For launch, a satellite's thruster arm is clamped down near its far end. A round nut on the arm takes the clamp's bolt, and we need the piece that joins this nut to the arm's tube.

The tube's axis is the datum. The tube is 6061 aluminium, 50 mm outside with a 3 mm wall, and mustn't be drilled. The nut is of the same alloy, 40 mm in diameter and 30 mm long; its foot stands 40 mm from the tube's axis, and its axis is square to the tube. The piece has to slide along the tube from one end to its place.

The arm weighs 39 kg. At 6 g the nut's outer end may see the whole 2.3 kN, in any direction. Two arms a craft make four pieces a year.

A ring round the tube spreads the load without a hole in it. I cut it by laser from 20 mm plate of 6061-T6, the same alloy as its two neighbours, and weld it to both.

The bore is 51 mm, which leaves 0.5 mm all round the tube. A bore of 50.4 mm would leave 0.2 mm, and that is too little: in 20 mm plate the laser's beam can stray by as much, and the tube's diameter strays too, so the ring might jam on its way. The weld closes the gap of 0.5 mm. The outside has a radius of 40 mm, which leaves 14.5 mm of metal round the bore. On one side tangents run out to a flat 48 mm wide, 40 mm from the axis, where the nut stands.

The worst load is along the tube. It acts 30 mm above the flat: 2,300 × 0.03 = 69 N m. The nut's foot is wider than the plate is thick, so it bears on a patch of about 35 × 20 mm. That gives 69,000 / (35 × 20² / 6) = 30 MPa, which welded 6061 can carry if the weld is full. A 10 mm plate would see over three times as much.

The model, in build123d:

```python
"""Arm saddle."""

import math
from build123d import *

HEAVY_T = 20
LOCK_D = 40
ARM_TUBE_D = 50
SADDLE_R = 40
Z = Vector(0, 0, 1)


def eye_outline(radius, *corners):
    """A round eye about the origin, with tangents to the first and the last of the corners, which run anticlockwise."""
    def touch(corner, side):
        angle = math.atan2(corner[1], corner[0]) + side * math.acos(radius / math.hypot(*corner))
        return radius * math.cos(angle), radius * math.sin(angle)
    first, last = touch(corners[0], -1), touch(corners[-1], 1)
    with BuildSketch() as outline:
        with BuildLine():
            Polyline(first, *corners, last)
            TangentArc(last, first, tangent=Vector(last) - Vector(corners[-1]))
        make_face()
    return outline.sketch


def holed(outline, *groups):
    """A flat outline less groups of round holes: (diameter, places)."""
    with BuildSketch() as sketch:
        add(outline)
        for d, places in groups:
            with Locations(*places):
                Circle(d / 2, mode=Mode.SUBTRACT)
    return sketch.sketch


CENTRE = [Pos(0, 0, 0)]


def saddle_outline(bore, radius):
    """A ring with a flat toward +x, for a lock's nut."""
    return holed(eye_outline(radius, (radius, -LOCK_D / 2 - 4), (radius, LOCK_D / 2 + 4)), (bore, CENTRE))


outline = saddle_outline(ARM_TUBE_D + 1, SADDLE_R)  # the beam strays more in thick plate
thickness = HEAVY_T

with BuildPart() as plate:
    extrude(outline, thickness, dir=Z)

result = plate.part
```
